Design the turning plate of a two-wheel drive module. The datum is the swivel axis, with X forward.

- On top: a slewing ring's inner ring, 248 outside and 200 bore, with twelve M10 threads on a 220 circle, the first at 15°. The fixed outer ring, 300 across, starts 4 above the inner ring's seat.
- Through the middle: a slip ring's drum of 72, lowered from above. Its 12 wide key reaches 43 along +X and must turn with the plate.
- Below: four legs with tabs 40 x 20, at X = 170 and Y = ±51.4 and ±124.6.
- At X = 0, Y = ±76: adjustable M16 screws that preload the wheel springs. Each is pushed up with 13.7 kN at worst.
- At the rim: six steel blocks, 30 wide and 40 deep, at ±24°, ±90° and ±156°, for turning the module with a bar.

Nothing may pass a radius of 260. 60 a year.

The module's legs, arms and wheels hang from this plate, so it is a plain disc of 20 mm S355, 500 mm across, which leaves 10 mm to the room limit. The laser cuts the outline, the leg slots and the rim notches. The ring's seat, its holes and the keyway are machined in one set-up, because bearing and slip ring must share an axis. This comes after the legs and blocks are welded in, as their heat would pull a finished seat out of flat.

Four 6.6 mm fixture holes, drilled before welding, bolt the plate down for that, on pillars taller than the legs. The outer legs' top edges run under the plate from X = 90 to 200, and holes at X = 115, Y = ±125 would lie right over them, with no way through for a screw. So the front two are at X = 140, Y = ±88, midway between the inner and outer legs and 26.6 mm from the face of either.

The seat is 248.1 mm across and 2 mm deep. It centres the ring, and the plate round it still clears the fixed outer ring by 2 mm. That leaves 18 mm of thread for each M16 preload screw, more than its diameter, so the plate itself is the nut.

A 76 mm hole passes the drum with 2 mm all round. The 12 mm keyway runs out to 48 mm, 5 mm past the key's end, so only its flanks drive. Slots are 0.6 mm wider than the tabs, for easy fitting before welding.

The model, in CadQuery:

```python
"""Carrier plate. The slewing ring's inner ring sits in the recess on top. Both pairs of legs stand at the same end, so that pull and braking load the two wheels alike."""

from math import cos, radians, sin
import cadquery as cq


def bolt_circle(diameter, count, start=0):
    return [(diameter / 2 * cos(radians(start + 360 * k / count)), diameter / 2 * sin(radians(start + 360 * k / count))) for k in range(count)]


CLEAR = {3: 3.4, 4: 4.5, 5: 5.5, 6: 6.6, 8: 9, 10: 11, 12: 13.5, 16: 17.5}
LEAD_IN = 0.5
TAB_PLAY = 0.6
PLATE_T = 20
RECESS = 2
RING_SPLIT = 250
RING_PLAY = 0.1
INNER_RING_HOLES = bolt_circle(220, 12, 15)
DRUM_HOLE = 76
DRIVER_W = 12
DRIVER_SLOT = (48, 4.5)
INNER_RING_SEAT = RING_SPLIT - 2 + RING_PLAY
CARRIER_FIXTURE = [(x, side * y) for x, y in ((-85, 110), (140, 88)) for side in (1, -1)]  # hold the welded plate on the mill, clear of the legs
CARRIER_R, STEER_ANGLES = 250, (24, 90, 156, -156, -90, -24)
STEER_BAR = (40, 30)
ARM_Y = 110
ARM_T = 44
BUSH_FLANGE = (42, 2)
PIVOT_SHIM_T, END_PLAY = 2.5, 0.1  # DIN 988 rings 30 x 42, picked on assembly from 1 to 4 thick to suit the welded fork
LEG_GAP = BUSH_FLANGE[1] + END_PLAY + PIVOT_SHIM_T
LEG_TAB, LEG_Y = (150, 190), (ARM_Y - ARM_T - LEG_GAP, ARM_Y + LEG_GAP + PLATE_T)
SPRING_Y = 76
SPRING_HOLES = [(0, -SPRING_Y), (0, SPRING_Y)]

LEG_SLOTS = [(sum(LEG_TAB) / 2, side * (y - PLATE_T / 2)) for side in (-1, 1) for y in LEG_Y]

seat, (reach, corner) = INNER_RING_SEAT / 2, DRIVER_SLOT
plate = (
    cq.Workplane("XY")
    .circle(CARRIER_R)
    .extrude(PLATE_T)
    .faces(">Z")
    .workplane()
    .circle(seat)
    .cutBlind(-RECESS)
    .faces(">Z")
    .edges(cq.selectors.RadiusNthSelector(0))
    .chamfer(LEAD_IN)
)

leg_slots = (
    cq.Workplane("XY")
    .pushPoints(LEG_SLOTS)
    .rect(LEG_TAB[1] - LEG_TAB[0] + TAB_PLAY, PLATE_T + TAB_PLAY)
    .extrude(PLATE_T)
)
plate = plate.cut(leg_slots)

steer_slot = (
    cq.Workplane("XY")
    .center(CARRIER_R, 0)
    .rect(2 * STEER_BAR[0], STEER_BAR[1] + TAB_PLAY)
    .extrude(PLATE_T)
)
for angle in STEER_ANGLES:
    plate = plate.cut(steer_slot.rotate((0, 0, 0), (0, 0, 1), angle))

# the keyway that turns the slip ring's drum
keyway = (
    cq.Workplane("XY")
    .center(reach / 2, 0)
    .rect(reach, DRIVER_W)
    .extrude(PLATE_T)
    .edges("|Z")
    .fillet(corner)
)
plate = plate.cut(keyway)

for size, spots in ((DRUM_HOLE, [(0, 0)]), (CLEAR[10], INNER_RING_HOLES), (16, SPRING_HOLES), (CLEAR[6], CARRIER_FIXTURE)):
    holes = cq.Workplane("XY").pushPoints(spots).circle(size / 2).extrude(PLATE_T)
    plate = plate.cut(holes)

result = plate
```
